A cam pushes a roller, and the roller must push a coil spring in a straight line. The part wanted here carries the roller and slides.

Put the origin at the roller's centre, with x toward the spring and z along the roller's axle. The roller is a ball bearing, 4 × 13 × 5 mm, with a 6.9 mm inner ring. It turns on a 4 mm pin, 16 mm long, with a 5.6 mm countersunk head. The cam is 5 mm thick and touches the roller at x = -6.5.

The channel is 20 mm square, in glass-filled nylon, and greased. Travel is 10 mm. The spring is 19 mm outside and 13.6 mm inside, and seats at x = 18. It pushes with up to 254 N; the cam adds up to 95 N sideways, along y.

The life is 2.7 million strokes. We need 10,000 a year.

Acetal slides well on greased nylon, and moulding suits 10,000 a year. The section is 19.7 mm square, so there is 0.15 mm of play on each side, and its flats keep the roller square to the cam.

The sideways 95 N acts at the roller, near the front end. So the fork's cheeks run out to full width and guide from about x = 2 to x = 18. The reactions are then about 107 N in front and 12 N behind, and friction stays small.

The fork is 7 mm wide with 3 mm cheeks, rounded at 5.5 mm. The roller stands 1 mm ahead of them, so only it touches the cam. Coned bosses narrow the gap to 5.2 mm and bear on the inner ring alone.

The axle's hole is drilled and reamed to 3.95 mm for a press fit. Pockets on both sides keep the walls even. A cross, 13 mm over its arms, centres the spring.

CAD program (build123d, mm):

```python
"""Guide."""

from functools import cache
from math import cos, radians, sin, tan
from build123d import *

DRAFT = 0.6
ROOT_R = 0.6
LEAD_IN = 0.4
BARREL = 20
ROLLER, ROLLER_PLAY = (4, 13, 5, 6.9), 0.2  # 624-2RS
PIN_HEAD = 5.6
SIDE_PLAY = 0.15
GUIDE_LENGTH, GUIDE_THROAT, FORK_GAP, CHEEK_T, CHEEK_R, AXLE_HOLE = 18, 8, 7, 3, 5.5, 3.95
SPIGOT_D, SPIGOT_LENGTH = 13, 3


def polar(radius, angle):
    return Vector(radius * cos(radians(angle)), radius * sin(radians(angle)))


def post(d, z0, z1, at=(0, 0), draft=DRAFT):
    """A boss or cored hole, d across at z0, that narrows toward z1."""
    height = abs(z1 - z0)
    return Solid.make_cone(d / 2, d / 2 - height * tan(radians(draft)), height, Plane((*tuple(at)[:2], z0), z_dir=(0, 0, z1 - z0)))


def lead_in(d, z, at=(0, 0), size=LEAD_IN, way=1):
    """The countersink of a hole that opens at z, upward (1) or downward (-1)."""
    return post(d + 2 * size, z, z - way * (size + 0.5), at, 45)


@cache
def guide_blank():
    """The guide about its roller, before the axle's hole."""
    half, rib = BARREL / 2 - SIDE_PLAY, 2.2
    cheek = FORK_GAP / 2 + CHEEK_T
    with BuildPart() as part:
        with BuildSketch(Plane.XZ):
            with Locations((GUIDE_THROAT, 0)):
                Rectangle(GUIDE_LENGTH - GUIDE_THROAT, 2 * half, align=(Align.MIN, Align.CENTER))
            with Locations((GUIDE_THROAT + 1, 0)), GridLocations(0, FORK_GAP + CHEEK_T, 1, 2):
                Rectangle(GUIDE_THROAT + CHEEK_R + 2, CHEEK_T, align=(Align.MAX, Align.CENTER))
        extrude(amount=half, both=True, taper=DRAFT)
        chamfer(part.edges().filter_by(Axis.X).filter_by(lambda e: abs(e.center().Z) > cheek + 1 and abs(e.center().Y) > 1), 1.2)
        with BuildSketch():
            Circle(CHEEK_R)
            nose = polar(CHEEK_R, 140)
            Polygon(nose, (nose.X, -nose.Y), (2, -half - 0.2), (2 * GUIDE_LENGTH, -half - 0.2), (2 * GUIDE_LENGTH, half + 0.2), (2, half + 0.2), align=None)
        extrude(amount=BARREL, both=True, mode=Mode.INTERSECT)
        for side in (1, -1):
            # pockets keep the walls even
            with BuildSketch(Plane((GUIDE_THROAT / 2 + GUIDE_LENGTH / 2, side * half, 0), x_dir=(1, 0, 0), z_dir=(0, -side, 0))):
                RectangleRounded(GUIDE_LENGTH - GUIDE_THROAT - 2 * rib, 2 * (half - rib - 0.3), 1)
            extrude(amount=half - rib / 2, taper=1, mode=Mode.SUBTRACT)
            fillet(part.edges().filter_by(Plane.XZ).filter_by(lambda e: abs(e.center().Y - side * rib / 2) < 0.01), ROOT_R)
            # coned bosses lead the roller in, and bear on its inner ring only
            add(post(ROLLER[3] + 0.7, side * (FORK_GAP / 2 + 0.2), side * (ROLLER[2] + ROLLER_PLAY) / 2, draft=30))
        # a cross centres the spring
        with BuildSketch(Plane.YZ.offset(GUIDE_LENGTH - 0.2)):
            Polygon((-SPIGOT_D / 2, -rib / 2 + 0.1), (0, -rib / 2), (SPIGOT_D / 2, -rib / 2 + 0.1), (SPIGOT_D / 2, rib / 2 - 0.1), (0, rib / 2), (-SPIGOT_D / 2, rib / 2 - 0.1), align=None)
            Rectangle(rib, SPIGOT_D)
        extrude(amount=SPIGOT_LENGTH)
    return part.part


with BuildPart() as part:
    add(guide_blank())
    Cylinder(AXLE_HOLE / 2, BARREL, mode=Mode.SUBTRACT)
    add(lead_in(AXLE_HOLE, FORK_GAP / 2 + CHEEK_T, size=(PIN_HEAD - AXLE_HOLE) / 2), mode=Mode.SUBTRACT)

result = part.part
```
